At a robot's wrist, this housing tilts by 115° each way between two cheeks 134 mm apart, whose root is 104 mm behind the tilt axis, and holds the motor that spins the tool. Taken from the wrist centre, a reducer's output drives it on one side, its 63 mm face 61 mm out, with a 25.96 by 8 mm spigot and eight M6 threads on a 38 mm circle; on the other a hollow trunnion bears at 64 mm, with a 51.96 by 4 mm spigot and six M4 screws on a 61 mm circle. In front, at 100 mm, comes a flange with an 83.96 mm spigot and eight M5 screws on a 95 mm circle, carrying a motor 60 mm square, its corners rounded by 2.4 mm, that reaches back to 32 mm behind the centre; its two leads come in through the hollow trunnion and turn behind it, as far back as 75 mm behind the centre. A gauge 6 mm wide, laid in a slot at the front on the reducer's side, sets tilt and spin to zero; peak tilting torque is 137 N m, weight counts, and 300 a year are wanted.

Two crossing barrels answer the two axes: one 126 mm across along the tool, one 132 mm across along the tilt axis. I cast them together in A356 round one sand core, with 8 mm walls, and mill the seats.

The rear end lies 88 mm behind the centre and is rounded by 32 mm. It then sweeps a radius of 96 mm and clears the fork's root by 8. With a square corner it would sweep 108 mm and strike.

The front bore of 84 mm just lets the square motor in, corner to corner: over its rounded corners it spans 82.9 mm. The hub's end walls are cast 19 mm thick for the screws. The reducer's eight M6 screws go in from inside, through the trunnion's 52 mm bore, before the trunnion and motor are fitted; their heads span 48 mm, so they pass. Both tilt seats are bored in one set-up, in line within 0.03 mm, so that reducer and trunnion do not fight.

The model, in build123d:

```python
"""Head."""

import functools
import math
from typing import NamedTuple
from build123d import *

LEAD_IN = 0.8
RIM_CHAMFER = 1
GAUGE = 6  # width of the slots and holes that take the gauge which sets each axis to zero
PITCHES = {2.5: 0.45, 3: 0.5, 4: 0.7, 5: 0.8, 6: 1, 8: 1.25, 10: 1.5, 12: 1.75}
CLEARANCE = {3: 3.4, 4: 4.5, 5: 5.5, 6: 6.6, 8: 9, 10: 11, 12: 13.5}  # ISO 273
HEADS = {3: (5.5, 2.5), 4: (7, 3), 5: (8.5, 4), 6: (10, 5), 8: (13, 6), 10: (16, 8), 12: (18, 10)}  # ISO 4762: head, key
UP = Rot(0, 0, 0)
FRONT = Rot(0, 90, 0)
NEAR, FAR = Rot(90, 0, 0), Rot(-90, 0, 0)
CENTRE = [(0, 0)]


def polar(radius, angle):
    return radius * math.cos(math.radians(angle)), radius * math.sin(math.radians(angle))


def circle(count, diameter, start=0):
    """The spots of a bolt circle."""
    return [polar(diameter / 2, start + 360 * k / count) for k in range(count)]


def stepped(*run):
    """The corners (diameter, z) of a stepped shaft or bore, from z, diameter, z, diameter, ..., z."""
    return [(run[k], z) for k in range(1, len(run), 2) for z in (run[k - 1], run[k + 1])]


class Round(NamedTuple):
    """A body of revolution about z: the corners of its outside and of its bore. Square outer edges are chamfered."""

    outside: list
    inside: list = ()
    edge: float = 0.5

    def contours(self):
        inside = list(self.inside) or [(0, self.outside[0][1]), (0, self.outside[-1][1])]
        return self.broken([inside[0], *self.outside, inside[-1]], 1), self.broken([self.outside[0], *inside, self.outside[-1]], -1)

    def broken(self, path, side):
        corners = []
        for (d0, z0), (d, z), (d1, z1) in zip(path, path[1:], path[2:]):
            before, after = Vector((d - d0) / 2, z - z0), Vector((d1 - d) / 2, z1 - z)
            if d and self.edge and abs(before.dot(after)) < 1e-6 and side * before.cross(after).Z > 0:
                size = min(self.edge, 0.4 * before.length, 0.4 * after.length)
                corners += [(d + 2 * v.X, z + v.Y) for v in (before.normalized() * -size, after.normalized() * size)]
            else:
                corners.append((d, z))
        return corners

    def section(self):
        outside, inside = self.contours()
        with BuildSketch(Plane.XZ) as half:
            Polygon(*[(d / 2, z) for d, z in dict.fromkeys(outside + inside[::-1])], align=None)
        return half.sketch


class Holes(NamedTuple):
    """Like holes in one face. The z of place points out of the face; kind is drill, tap, ream, bore, pocket or spot."""

    place: Location
    spots: list
    d: float
    depth: float
    kind: str = "drill"
    through: bool = False
    sink: tuple = ()  # counterbore: diameter, depth
    pitch: float = 0
    drilled: float = 0  # depth of the hole drilled for a tap or a reamer

    @property
    def core(self):
        return round(self.d - (0.2 if self.kind == "ream" else self.pitch) + 1e-3, 1)

    def seats(self):
        """Where the heads of the screws bear."""
        return [self.place * Pos(x, y, -self.sink[1] if self.sink else 0) for x, y in self.spots]

    def cutter(self):
        floor = -self.depth - 0.5 * self.through
        corners = stepped(-self.drilled, self.core, floor) if self.drilled > self.depth else []
        if self.sink:
            corners += stepped(floor, self.d, -self.sink[1], self.sink[0], 0.5)
        elif self.kind == "bore":
            corners += [(self.d, floor), (self.d, -LEAD_IN), (self.d + 2 * LEAD_IN + 1, 0.5)]
        else:
            corners += stepped(floor, self.d, 0.5)
        with BuildPart() as tool:
            revolve(Round(corners, edge=0).section(), Axis.Z)
        return tool.part


def tapped(place, spots, d, depth, through=False, pitch=0, drilled=0):
    pitch = pitch or PITCHES[d]
    return Holes(place, spots, d, depth, "tap", through, (), pitch, drilled or (depth if through else depth + 3 * pitch))


def passing(place, spots, thread, depth, sink=0):
    """Clearance holes for cap screws, counterbored so deep."""
    return Holes(place, spots, CLEARANCE[thread], depth, "drill", True, (HEADS[thread][0] + 1, sink) if sink else ())


def bored(place, d, depth, through=False):
    return Holes(place, CENTRE, d, depth, "bore", through)


class Notch(NamedTuple):
    """A slot for the zero gauge. Its round end lies at place, whose z points out of the face, and it runs out along x."""

    place: Location
    length: float
    depth: float


WAVE_CIRCLE = 95
HEAD_R, HEAD_REAR, HEAD_FRONT, HEAD_HUB_R, HEAD_SIDE, HEAD_WALL = 63, -88, 100, 66, 64, 8
HEAD_HUB_WALL = 19
HEAD_PILOT, OUTPUT_5_D, OUTPUT_5_Y, OUTPUT_5_SPOTS = 84, 63, -61, circle(8, 38, 22.5)
TRUNNION_PILOT, TRUNNION_SPOTS = 52, circle(6, 61, 30)
HEAD_NEAR, HEAD_FAR, HEAD_FACE = Pos(0, -HEAD_SIDE, 0) * NEAR, Pos(0, HEAD_SIDE, 0) * FAR, Pos(HEAD_FRONT, 0, 0) * FRONT
REDUCER_6_SPOTS = circle(8, WAVE_CIRCLE, 22.5)
OUTPUT_5_PILOT = 26  # bored in line with the trunnion's seat
HEAD_RECESS = Holes(HEAD_NEAR, CENTRE, OUTPUT_5_D + 1, HEAD_SIDE + OUTPUT_5_Y, "pocket")
HEAD_NEAR_BORE = bored(Pos(0, OUTPUT_5_Y, 0) * NEAR, OUTPUT_5_PILOT, 13, True)
HEAD_ZERO = Notch(Pos(HEAD_FRONT - 18, -HEAD_R, 0) * NEAR, 22, 4)  # of the tilt axis and the tool's axis
HEAD_BOLTS = passing(Pos(0, OUTPUT_5_Y + 13, 0) * FAR, OUTPUT_5_SPOTS, 6, 13)
HEAD_SPOT_FACE = Holes(Pos(0, OUTPUT_5_Y + 18, 0) * FAR, CENTRE, 50, 5, "spot")
HEAD_FAR_HOLES = [bored(HEAD_FAR, TRUNNION_PILOT, 20, True), tapped(HEAD_FAR, TRUNNION_SPOTS, 4, 10)]
HEAD_FRONT_HOLES = [bored(HEAD_FACE, HEAD_PILOT, 22, True), tapped(HEAD_FACE, REDUCER_6_SPOTS, 5, 14)]


def drill(*groups):
    for holes in groups:
        cutter = holes.cutter()
        with Locations([holes.place * Pos(x, y) for x, y in holes.spots]):
            add(cutter, mode=Mode.SUBTRACT)


def turn(shape, place=UP, mode=Mode.ADD):
    with BuildPart(mode=Mode.PRIVATE) as body:
        revolve(shape.section(), Axis.Z)
    add(body.part.moved(place), mode=mode)


def notch(*notches):
    for slot in notches:
        with BuildSketch(Plane(slot.place * Pos(slot.length / 2, 0, 1)), mode=Mode.PRIVATE) as outline:
            SlotCenterToCenter(slot.length, GAUGE)
        extrude(outline.sketch, -slot.depth - 1, mode=Mode.SUBTRACT)


def cavity(*run, place=UP):
    """A stepped round body without chamfers, as a core forms it."""
    turn(Round(stepped(*run), edge=0), place)


def blend(part, radius, keep=lambda edge: True):
    """Fillets the seams that the last feature made."""
    fillet(part.edges(Select.NEW).filter_by(keep), radius)


def face_at(part, place):
    """The largest flat face in the plane of a place."""
    plane = Plane(place)
    return part.faces().filter_by(plane).filter_by(lambda f: abs(plane.to_local_coords(f.center()).Z) < 0.01).sort_by(SortBy.AREA)[-1]


def break_rim(part, *places, by=RIM_CHAMFER):
    for place in places:
        chamfer(face_at(part, place).outer_wire().edges(), by)


@functools.cache
def head_skin():
    with BuildPart() as skin:
        turn(Round(stepped(HEAD_REAR, 2 * HEAD_R, HEAD_FRONT), edge=0), FRONT)
        fillet(skin.edges().sort_by(Axis.X)[0], 32)
        with BuildPart() as hub:
            turn(Round(stepped(-HEAD_SIDE, 2 * HEAD_HUB_R, HEAD_SIDE), edge=0), NEAR)
            fillet(hub.edges().filter_by(GeomType.CIRCLE), 16)
        blend(skin, 8)
        break_rim(skin, HEAD_FACE)
    return skin.part


@functools.cache
def head_room():
    """The core round the motor and inside the hub, running out through the front and the trunnion's seat."""
    with BuildPart() as room:
        turn(Round(stepped(HEAD_REAR + HEAD_WALL, 2 * (HEAD_R - HEAD_WALL), HEAD_FRONT - 22), edge=0), FRONT)
        fillet(room.edges().sort_by(Axis.X)[0], 32 - HEAD_WALL)
        for side in (HEAD_NEAR, HEAD_FAR):
            turn(Round([(80, -HEAD_HUB_WALL), (112, 0)], edge=0), side, Mode.SUBTRACT)
        with BuildPart() as hub:
            turn(Round(stepped(HEAD_HUB_WALL - HEAD_SIDE, 2 * (HEAD_HUB_R - HEAD_WALL), HEAD_SIDE - HEAD_HUB_WALL), edge=0), NEAR)
            fillet(hub.edges().filter_by(GeomType.CIRCLE), 12)
        cavity(0, HEAD_PILOT - 6, HEAD_FRONT + 40, place=FRONT)
        cavity(0, TRUNNION_PILOT - 6, HEAD_SIDE + 30, place=FAR)
    return room.part


with BuildPart() as head:
    add(head_skin())
    add(head_room(), mode=Mode.SUBTRACT)
    drill(HEAD_RECESS, HEAD_NEAR_BORE, HEAD_SPOT_FACE, HEAD_BOLTS, *HEAD_FAR_HOLES, *HEAD_FRONT_HOLES)
    notch(HEAD_ZERO)

result = head.part
```
